Insects must be kept out of a water cannon's nozzle by a honeycomb disc that stays in the jet, and this piece holds the disc on. The disc is 32.3 mm across and 4 mm thick, with a solid band 0.6 mm wide round its cells; the jet, about 15 mm across, pushes it forward with some 11 N. Behind it is a tip with an M34 x 1.5 thread 7 mm long, whose 32 mm rim supports the disc 3.5 mm beyond the thread's end. A sensor looks forward through a window whose lower edge is 25 mm above the jet line. The disc must come out for cleaning, and 1,500 of these pieces are needed a year.

Holding the disc by its band alone keeps the lip off its cells. A lip 0.5 mm thick at its 31 mm opening, and thicker toward the wall, covers 0.65 mm of the disc's edge, about the width of the band. It takes the 11 N, and the 15 mm jet passes well clear of it.

Behind the lip, a 32.5 mm bore centres the disc with 0.1 mm a side. The M34 thread follows, with a relief at its end so that the cap can draw down until the disc is clamped between lip and rim. Unscrewing the cap frees the disc, and the tip stays in place if a spanner holds it by its 27 mm flats. A smooth, round cap would give a spanner no hold, so this one has two flats 36 mm apart, milled over its front 5 mm; they leave 1.75 mm of wall beside the disc. These flats are only 0.5 mm deep in the body and 1.5 mm in the bead, and bear about 30 N m, while medium thread-locker on so wide a thread can hold with some 90 N m. So the thread is greased instead of locked, and drawn up with 10 N m, which clamps the disc with some 1.5 kN.

The outside is 37 mm, which leaves 1.35 mm of wall at the relief. A 39 mm bead ends the cap, 5.5 mm below the window's edge. It is turned from 6061 tube, thread end first, then milled and tumbled. Bare 6061 stands the wet.

The part in CadQuery (millimetres):

```python
"""Tip cap. z runs forward along the jet, from the cannon's tilt axis."""

import cadquery as cq

FINE = 1.5
RELIEF_W = 3
TIP_D, TIP_HEAD_AT, TIP_BEAD, REACH = 37, 258, (39, 1.5), 274
TIP_CAP_THREAD, TIP_CAP_END, TIP_LIP = 34, 265.5, (31, 1)  # the cap's lip holds the screen
TIP_CAP_AF, TIP_CAP_FLAT = 36, (REACH - 5, REACH)  # they end short of the thread's relief
TIP_CAP_OUT = [(TIP_D - 0.8, TIP_HEAD_AT), (TIP_D, TIP_HEAD_AT + 0.4), (TIP_D, REACH - TIP_BEAD[1] - 1), (TIP_BEAD[0], REACH - TIP_BEAD[1]), (TIP_BEAD[0], REACH - 0.4), (TIP_BEAD[0] - 0.8, REACH)]
TIP_CAP_IN = [(TIP_CAP_THREAD, TIP_HEAD_AT), (TIP_CAP_THREAD, TIP_CAP_END), (TIP_CAP_THREAD - FINE, TIP_CAP_END), (TIP_CAP_THREAD - FINE, REACH - TIP_LIP[1]),
              (TIP_LIP[0], REACH - TIP_LIP[1]), (TIP_LIP[0], REACH - 0.5), (TIP_LIP[0] + 2, REACH)]
TIP_CAP_RELIEF = (TIP_CAP_THREAD + 0.3, TIP_CAP_END, TIP_CAP_END + RELIEF_W)


def turned(outside, inside):
    """The section of a round piece, to be revolved about z."""
    return cq.Workplane("XZ").polyline([(d / 2, z) for d, z in outside + inside[::-1]]).close()


def groove(d, start, end, depth=8):
    """A turned groove down to diameter d; a negative depth lies in a bore."""
    return cq.Workplane("XY", origin=(0, 0, start)).circle(max(d, d + depth) / 2).circle(min(d, d + depth) / 2).extrude(end - start)


def flats(across, start, end):
    """Two spanner flats, facing y."""
    return (
        cq.Workplane("XY", origin=(0, 0, start))
        .pushPoints([(0, way * (across / 2 + 10)) for way in (-1, 1)])
        .box(2 * TIP_D, 20, end - start, centered=(True, True, False))
    )


def make_tip_cap():
    """Screws onto the tip, and clamps the screen's band behind its lip. Its thread is greased, not locked, so that a spanner frees it."""
    return (
        turned(TIP_CAP_OUT, TIP_CAP_IN)
        .revolve(360, (0, 0, 0), (0, 1, 0))
        .cut(groove(*TIP_CAP_RELIEF, depth=-8))
        .cut(flats(TIP_CAP_AF, *TIP_CAP_FLAT))
    )


result = make_tip_cap()
```
